Design a folding blade for a two-blade drone rotor that turns clockwise seen from above. The rotor is 800 mm across.

The blade pivots about a vertical axis 45 mm from the shaft. Its root sits between two plates 14.0 mm apart, on an 8.0 mm steel bush, with a 1 mm plastic washer above it and a wave washer, 0.7 mm when squeezed, below. It must swing back 90 degrees either way by hand, and fling itself straight when spun.

Each blade lifts 31 N in hover, near 2,950 rpm, and 72 N at 4,500 rpm. Blades get hit by stalks and stones and are replaced in pairs, so they must match closely in weight. They see sun, rain and spray. 8,000 a year of this hand.

Matched, replaceable blades in this number are a moulding job. I use PA6-GF30 for stiffness and keep the thickness to 5.4 mm, so that it cools evenly.

The tip is 355 mm from the pivot. The chord grows to 72 mm at 75 mm out, where the pitch is 19 degrees, and narrows to 11 mm at the tip with 6.5 degrees, because the outer blade meets the air faster. The leading edge rises about 21 mm toward the tip, so the pull at speed works against the lift's bending.

That pull is 0.082 kg x 0.184 m x (471 rad/s)² = 3.3 kN. Just outside the eye the blade has about 104 mm² of section, so 32 MPa, before bending. Bending at the root still has to be tested.

The eye is 25 mm across and 12.3 mm high, which fills the gap left by the washers. Its 8.2 mm bore turns freely on the bush. Ring grooves in both faces thin the thick eye.

CAD program (FreeCAD, mm):

```python
"""Blade CW."""

import math
import FreeCAD as App
import Part
from FreeCAD import Vector

ROTOR_R, BLADE_PIVOT = 400, 45
EYE_D = 25
EYE_H = 12.3
EYE_BORE = 8.2
BLADE_EDGE = 0.9
BLADE_ROWS = [(2, 10.5, 22, 5.4, 0, -0.5),  # a solid root is no thicker than the mould allows
              (22, 12, 31, 5.4, 4, 0.5), (45, 17, 50, 5.4, 15, 4.5), (75, 21, 72, 5.2, 19, 8.5), (130, 22, 70, 4.8, 14, 8.5),
              (200, 20, 58, 4, 10, 10), (270, 16, 45, 3.2, 8, 15), (325, 10, 31, 2.4, 7, 20), (345, 6, 22, 2, 6.5, 21),
              (ROTOR_R - BLADE_PIVOT, 1, 11, 1.6, 6.5, 21)]


def sin(angle):
    return math.sin(math.radians(angle))


def cos(angle):
    return math.cos(math.radians(angle))


def spline(points):
    curve = Part.BSplineCurve()
    curve.interpolate(points)
    return curve.toShape()


def chord_line(row):
    """The leading and the trailing edge of a blade section, as (y, z)."""
    _, lead, chord, _, pitch, rise = row
    return (lead, rise), (lead - chord * cos(pitch), rise - chord * sin(pitch))


def aerofoil(row):
    (y0, z0), (y1, z1) = chord_line(row)
    swell, camber = row[3] - BLADE_EDGE, min(0.5 + row[4] / 25, 0.8)
    shape = [(0, 0), (0.04, 0.45), (0.14, 0.85), (0.32, 1), (0.6, 0.8), (0.85, 0.36), (1, 0)]
    back, face = ([Vector(row[0], y0 + (y1 - y0) * s, z0 + (z1 - z0) * s + way * (BLADE_EDGE / 2 + swell * share * h)) for s, h in shape]
                  for way, share in ((1, camber), (-1, 1 - camber)))
    return Part.Wire([spline(back),
                      Part.LineSegment(back[-1], face[-1]).toShape(),
                      spline(face[::-1]),
                      Part.LineSegment(face[0], back[0]).toShape()])


EYE_GROOVE = (7.7, 9.7, 2.1)  # inner and outer radius, half the web


def make_blade_ccw():
    inner, outer, web = EYE_GROOVE
    half = EYE_H / 2
    blade = Part.makeLoft([aerofoil(row) for row in BLADE_ROWS], True, False, False, 8)
    upper, lower = [Part.makeCone(EYE_D / 2, EYE_D / 2 - 0.2, half, Vector(0, 0, 0), Vector(0, 0, up)) for up in (1, -1)]
    blade = blade.fuse(upper.fuse(lower)).removeSplitter()
    for up in (-1, 1):
        way = Vector(0, 0, up)
        groove = Part.makeCone(outer - 0.3, outer, half - web, way * web, way)
        groove = groove.cut(Part.makeCone(inner + 0.3, inner, half - web, way * web, way))
        blade = blade.cut(groove)
        blade = blade.cut(Part.makeCone(EYE_BORE / 2, (EYE_BORE + 0.15) / 2, half, Vector(0, 0, 0), way))
    return blade


result = make_blade_ccw().mirror(Vector(0, 0, 0), Vector(0, 1, 0))
Part.show(result)
```
